This is the outer shell of a vacuum oven's door. Positions are from the chamber's axis, seen from the front; depths from the door's face.

- Space: 670 mm wide, from 332 below to 340 mm above; the cabinet's front lies 85 mm deep.
- A flat liner closes the back, from 68.5 to 70 mm.
- Two hinges on the left side, 238 mm above and below, each take three M5 screws 28 mm apart, 47.5 mm deep, which thread into a 5 mm plate welded inside the rim.
- A clear shield, 406 x 480 mm, covers the window. Its six press-in nuts need 5.4 mm holes, 192 mm either side, at 0 and 175 mm above and below.
- Shelves from 194 below to 124 mm above must be seen.
- Cooling air rises through ledges inside, each with five groups of eight 5 x 16 mm slots, centred 27 mm deep.
- A 12 mm latch shaft, with its own bearing, passes 297 right, 83 mm up.
- The handle's rose, a plastic collar round the shaft, sits on the face. Two 3.5 mm tapping screws hold it from behind, 5 mm either side of the shaft and 19 mm below it.
- The door weighs about 29 kg; vacuum does not load it.
- 70% ethanol wipes; 300 a year.

Since vacuum does not load the door, its shell mainly carries weight and keeps its shape. The hinges are 476 mm apart and the weight hangs about 335 mm from them, so the upper one pulls with 29 x 9.81 x 335 / 476 = 200 N. Sheet of 1.5 mm, folded into a tray, is enough.

Face and four rims are one piece of DC01, laser cut and folded, so the front has no seams to trap spills. The rims are 70 mm deep and enclose the liner's edge. Powder coating follows welding and stands between the steel and the wipes.

The window is 360 x 432 mm. It reaches 216 mm above and below the axis, past every shelf, and leaves the shield at least 22 mm of overlap, with its screws 12 mm outside the opening.

Top and bottom rims repeat the ledges' 40 slots, 40 x 5 x 16 = 3,200 mm² each, so air passes straight through. The shaft's hole is 14 mm, clear by 1 mm all round, which leaves the load to the bearing.

The model, in CadQuery:

```python
"""Door pan."""

import cadquery as cq

HALF = 335
HEIGHT = 1500
T = 1.5
SMALL_CLEAR = 4.2
CLINCH_HOLE = 5.4  # for M4 self-clinching nuts
FRAME_Y = 85
AXIS_Z = 1160
DOOR_Z, DOOR_D = (828 - AXIS_Z, HEIGHT - AXIS_Z), 70
WINDOW = (360, 432, 6)
VENT_Y = 27
HINGE_HOLE_Y = 30
HINGE_HOLE_Z = (-28, 0, 28)
HINGE_Z = 238
HANDLE_X = 297
HANDLE_Z = 83
ROSE_HOLES = [(-5, -19), (5, -19)]
SPINDLE_D = 12
BOTH = (-1, 1)

DOOR_H = DOOR_Z[1] - DOOR_Z[0]
LEAF_SCREWS = [
    ((DOOR_D + FRAME_Y) / 2 - HINGE_HOLE_Y, s * HINGE_Z + z) for s in BOTH for z in HINGE_HOLE_Z
]
ROSE_SCREWS = [(HANDLE_X + x, HANDLE_Z + z) for x, z in ROSE_HOLES]
SHIELD_SCREWS = [(s * 192, z) for s in BOTH for z in (-175, 0, 175)]


def channel(width, length, lap):
    """Sheet with a flange on either side; the inside radius is T.

    Beyond the bends, the flanges are `lap` long.
    """
    centered = (True, False, True)
    inside = (
        cq.Workplane("XY", origin=(0, T, 0))
        .box(width - 2 * T, DOOR_D, length, centered=centered)
        .edges("|Z and <Y")
        .fillet(T)
    )
    sheet = (
        cq.Workplane("XY")
        .box(width, DOOR_D, length, centered=centered)
        .edges("|Z and <Y")
        .fillet(2 * T)
        .cut(inside)
    )
    for s in BOTH:
        flange = cq.Workplane("XY", origin=(s * (width - T) / 2, 2 * T, 0)).box(
            T, DOOR_D - 2 * T, lap, centered=centered
        )
        sheet = sheet.union(flange)
    return sheet


# closed corners: one flange laps the other's edge
sides = channel(2 * HALF, DOOR_H - 4 * T, DOOR_H)
ledges = channel(DOOR_H, 2 * HALF - 4 * T, 2 * HALF - 2 * (T + 0.2)).rotate((0, 0, 0), (0, 1, 0), 90)
pan = sides.union(ledges).translate((0, 0, sum(DOOR_Z) / 2))

# window, and holes in the front
pan = (
    pan.copyWorkplane(cq.Workplane("XZ"))
    .placeSketch(cq.Sketch().rect(WINDOW[0], WINDOW[1]).vertices().fillet(WINDOW[2]))
    .cutBlind(-T)
    .pushPoints(SHIELD_SCREWS)
    .hole(CLINCH_HOLE, T)
    .pushPoints([(HANDLE_X, HANDLE_Z)])
    .hole(SPINDLE_D + 2, T)
    .pushPoints(ROSE_SCREWS)
    .hole(SMALL_CLEAR, T)
)

# Room air rises through pan and ledges, between the shield and the hot glass.
vents = [(100 * (i - 2) + 10 * (j - 3.5), 0) for i in range(5) for j in range(8)]
pan = (
    pan.copyWorkplane(cq.Workplane("XY", origin=(0, VENT_Y, DOOR_Z[0])))
    .pushPoints(vents)
    .rect(5, 16)
    .cutBlind(DOOR_H)
)

# hinge leaf screws
pan = (
    pan.copyWorkplane(cq.Workplane("YZ", origin=(-HALF, 0, 0)))
    .pushPoints(LEAF_SCREWS)
    .circle(6 / 2)
    .cutBlind(T)
)

result = pan
```
